The lower arm of our monitor arm is a sloping aluminium channel, open underneath. This part closes it and carries a clip-on cable cover.

Measure along the arm from its lower bend, and in depth from the skirts' straight edge.

- The opening is 39.8 mm wide inside. It runs from a round hub of 24 mm radius, whose front is at 29 mm, up to 173 mm.
- Two posts, at 72 and 128 mm on the centre line, end 6.3 mm inside the edge and take M4 button-head screws.
- Two cross ribs, at 85 and 141 mm, end 5 mm inside the edge.
- The cable cover is 84 x 20 mm, centred at 99 mm. It has four tabs, 10 mm wide and 1.5 mm thick, 16 mm either side of its centre. Their outer faces are 20 mm apart, and their barbs catch 2.1 mm behind the cover's seat.

It carries only the leads' weight, but it is in plain view. 60,000 a year.

With almost no load, this is a matter of fit and looks: white ABS, moulded face up, with walls of 1.8 to 2 mm.

The shell is 39 mm wide, which leaves 0.3 to 0.4 mm a side between the skirts. Its flanks slant out to a flat belly about 5 mm proud of the edge. A bed 20.6 mm wide is sunk 2.5 mm into that belly, so the cable cover sits between shoulders. The bed's floor is 2 mm thick, which leaves the barbs 0.1 mm to snap behind it. Four slots of 10.6 x 2.7 mm let the tabs through.

Two hollow bosses reach in to the posts. The screw heads sit deep inside them on 2 mm floors, and both lie under the cable cover, so no screw shows. The lower end is hollowed in an arc to clear the round hub. The upper end stops square at 170 mm.

The part in OpenSCAD (millimetres):

```openscad
/*
Underside. Closes the lower arm's channel.

x runs up the arm's sloping beam from its lower bend, and z points out of the channel.
z = 0 is the beam's axis, 10.3 mm inside the skirts' edge.
*/

$fn = 96;
eps = 0.01;

REACH = 107;
ARM_H = 220;
CREASE_Z = 46;
APEX_Z = ARM_H + 4; // height where the beam's axis meets the upright axis of the joint at the arm's top
SLOPE = atan2(APEX_Z - CREASE_Z, REACH);
SKIRT = 12; // the skirts' edge lies this far ahead of the beam's axis, measured level
BELLY_OUT = 15;
BELLY_FLOOR = 12.5;
BELLY_HALF = 19.5;
BELLY_ENDS = [21.5, 30.5, 170]; // corner, notch, end
BELLY_SEAT = 4;
BELLY_POSTS = [72, 128];
BELLY_EDGE = SKIRT * sin(SLOPE) - 0.3;
COVER_AT = 99;
COVER_HALF = 10;
COVER_TABS = [-16, 16];
PLASTIC = 2; // wall of the covers

function lean(length, angle) = length * tan(angle);

// A cylinder along z that narrows from start to end by its draft.
module plug(d, start, end, draft = 0) {
    rotate_extrude()
        polygon([
            [0, start],
            [d / 2, start],
            [d / 2 - lean(abs(end - start), draft), end],
            [0, end]
        ]);
}

// The underside's slanted flanks and the sunk bed of the cable cover, solid toward the arm.
// spill widens the part below the flanks, for use as a cutter.
module belly_section(inset, spill = 0) {
    bed = COVER_HALF + 0.3 + inset;
    top = BELLY_OUT - inset;
    edge = BELLY_EDGE - 1.2 * inset;
    shoulder = 13.5 - 0.25 * inset;
    r = 8 - inset;
    turn = atan2(top - edge, BELLY_HALF - shoulder);

    difference() {
        union() {
            // flanks, with rounded shoulders
            hull() {
                for (side = [-1, 1])
                    translate([side * (shoulder - r * tan(turn / 2)), top - r])
                        circle(r);
                translate([-BELLY_HALF, -20])
                    square([2 * BELLY_HALF, edge + 20]);
            }
            translate([-BELLY_HALF - spill, -20 - spill])
                square([2 * (BELLY_HALF + spill), edge + 20 + spill]);
        }
        // trough
        polygon([
            [bed, BELLY_FLOOR - inset],
            [bed + 0.5, BELLY_OUT + 1],
            [-bed - 0.5, BELLY_OUT + 1],
            [-bed, BELLY_FLOOR - inset]
        ]);
    }
}

module plan() {
    corner = BELLY_ENDS[0];
    notch = BELLY_ENDS[1];
    end = BELLY_ENDS[2];
    half = BELLY_HALF + 1;
    depth = notch - corner;
    r = (half * half + depth * depth) / (2 * depth);

    difference() {
        translate([corner, -half])
            square([end - corner, 2 * half]);
        translate([notch - r, 0])
            circle(r, $fn = 360);
    }
}

module shell() {
    intersection() {
        rotate([90, 0, 90])
            linear_extrude(BELLY_ENDS[2] + 1)
                difference() {
                    belly_section(0);
                    belly_section(PLASTIC, eps);
                }
        linear_extrude(20)
            plan();
    }
}

difference() {
    union() {
        shell();
        for (s = BELLY_POSTS)
            translate([s, 0, 0])
                plug(12, BELLY_FLOOR - PLASTIC + eps, BELLY_SEAT, 1);
    }

    for (s = BELLY_POSTS)
        translate([s, 0, 0]) {
            plug(8.6, BELLY_OUT, BELLY_SEAT + PLASTIC, 1);
            plug(4.5, BELLY_SEAT - eps, BELLY_OUT);
        }

    // slots for the cover
    for (s = COVER_TABS, side = [-1, 1])
        translate([COVER_AT + s, side * (COVER_HALF - 1.25), BELLY_FLOOR])
            cube([10.6, 2.7, 6], center = true);
}
```
